This head closes the rod end of a small air cylinder and carries the whole cylinder on two studs, M4 × 0.5 with 4.5 mm of thread and 6.3 mm shanks, which stand out on a cross axis between bearing faces 22.1 mm apart. Behind that axis a tube of 19.1 mm bore and 21.3 mm outside begins at 6.5 mm and is rolled onto the head over a 16.5 × 1.5 mm O-ring; along the centre run a 6.3 mm rod, its 9.5 × 2.0 mm lip seal, a 9.54 × 3.2 mm press-in guide bush and, facing the piston, a 13 × 2 mm bumper. It needs an M5 port with an 8 mm gasket seat, square to the studs, that limits the piston to about 150 mm/s, and it must stand 6.9 bar, or 198 N along the axis, in coolant mist; 8,000 are needed a year.

Almost every feature is round about the rod, so the head is turned from 6061 bar, with only the port and stud holes milled. Aluminium keeps the weight down.

The body is 21.8 mm across, leaving 0.15 mm to each bearing face. Spot faces 0.5 mm deep give the studs full 6.5 mm seats, and one 0.8 mm deep gives the port its 8 mm seat. All three holes stop 4.4 mm from the axis, so the stud holes stay closed to the air passage.

Air passes from the port through a 0.6 mm drilling, then along a 7.2 mm bore round the rod. The front recess is 5.4 mm deep: 3.2 for the bush, which keeps the seal in, 2.0 for the seal and 0.2 spare.

The spigot enters the tube by 6.8 mm. It has a groove for the rolled tube end, then an O-ring groove of 16.7 mm diameter that squeezes the cord by 20%.

The part in build123d (millimetres):

```python
"""Front head. Along z from the trunnion; the port points to +x. Air runs from the port along the rod to the piston."""

from build123d import *

M5, M5_PITCH = 5, 0.8
STUD_SIZE = 4
STUD_PITCH = 0.5
BORE = 19.1
TUBE_FROM = 6.5
ROLL_DEPTH, ROLL_RAMP, ROLL_LIP = 0.6, 0.6, 1.5  # each tube end is rolled into a groove
HEAD_D, HEAD_FRONT = 21.8, -8.4
EDGE = 0.6
LEAD_IN = 0.3
SPIGOT_D, SPIGOT_LENGTH = 19.05, 6.8
RING_GROOVE_D, RING_GROOVE_W, RING_AT = 16.7, 2.0, 4.3
SEAT_D, SEAT_DEPTH = 6.5, 0.5  # spot faces of the studs
PORT_SEAT_D, PORT_SEAT_DEPTH = 8, 0.8  # gasket seat of the front port, M5 x 0.8 to ISO 16030
CROSS_HOLE_FLOOR = 4.4  # from the axis
RESTRICTOR = 0.6  # holds the piston to 150 mm/s
AIRWAY_D = 7.2  # round the rod
GLAND_D = 9.5
GLAND_DEPTH = 5.4
BUMPER_D = 13
BUMPER_SEAT = 0.8
SEAT_AT = HEAD_D / 2 - SEAT_DEPTH
PORT_AT = HEAD_D / 2 - PORT_SEAT_DEPTH
STUD_HOLE = (SEAT_D, SEAT_AT, STUD_SIZE, STUD_PITCH)
PORT_HOLE = (PORT_SEAT_D, PORT_AT, M5, M5_PITCH)
CROSS_HOLES = [((0, 1, 0), STUD_HOLE), ((1, 0, 0), PORT_HOLE), ((0, -1, 0), STUD_HOLE)]
HEAD_BACK = TUBE_FROM + SPIGOT_LENGTH
LOW = (Align.CENTER, Align.CENTER, Align.MIN)
HIGH = (Align.CENTER, Align.CENTER, Align.MAX)


def spigot_profile(shoulder, way):
    """(radius, z) from a cap's shoulder into the tube: the groove for the rolled end, the O-ring's groove, a lead-in."""
    r, roll, ring = SPIGOT_D / 2, BORE / 2 - ROLL_DEPTH, RING_GROOVE_D / 2
    near, far = RING_AT - RING_GROOVE_W / 2, RING_AT + RING_GROOVE_W / 2
    return [(radius, shoulder + way * along) for radius, along in (
        (roll, 0), (roll, ROLL_LIP), (r, ROLL_LIP + ROLL_RAMP), (r, near), (ring, near), (ring, far), (r, far),
        (r, SPIGOT_LENGTH - LEAD_IN), (r - LEAD_IN, SPIGOT_LENGTH))]


r = HEAD_D / 2
with BuildPart() as head:
    with BuildSketch(Plane.XZ):
        Polygon((0, HEAD_FRONT), (r - EDGE, HEAD_FRONT), (r, HEAD_FRONT + EDGE), (r, TUBE_FROM - EDGE), (r - EDGE, TUBE_FROM),
                *spigot_profile(TUBE_FROM, 1), (0, HEAD_BACK), align=None)
    revolve(axis=Axis.Z)
    with Locations(Plane((0, 0, HEAD_FRONT), z_dir=(0, 0, -1))):
        CounterBoreHole(AIRWAY_D / 2, GLAND_D / 2, GLAND_DEPTH)
        Cone(GLAND_D / 2, GLAND_D / 2 + LEAD_IN, LEAD_IN, align=HIGH, mode=Mode.SUBTRACT)
    with Locations((0, 0, HEAD_BACK)):
        Cylinder(BUMPER_D / 2, BUMPER_SEAT, align=HIGH, mode=Mode.SUBTRACT)
    for way, (seat_d, seat_at, size, pitch) in CROSS_HOLES:
        with Locations(Plane(Vector(way) * seat_at, z_dir=way)):
            Cylinder(seat_d / 2, r - seat_at, align=LOW, mode=Mode.SUBTRACT)
            Cylinder(size / 2, seat_at - CROSS_HOLE_FLOOR - 1.5 * pitch, align=HIGH, mode=Mode.SUBTRACT)
            Cylinder((size - pitch) / 2, seat_at - CROSS_HOLE_FLOOR, align=HIGH, mode=Mode.SUBTRACT)
    with Locations(Plane.YZ):
        Cylinder(RESTRICTOR / 2, PORT_AT, align=LOW, mode=Mode.SUBTRACT)

result = head.part
```
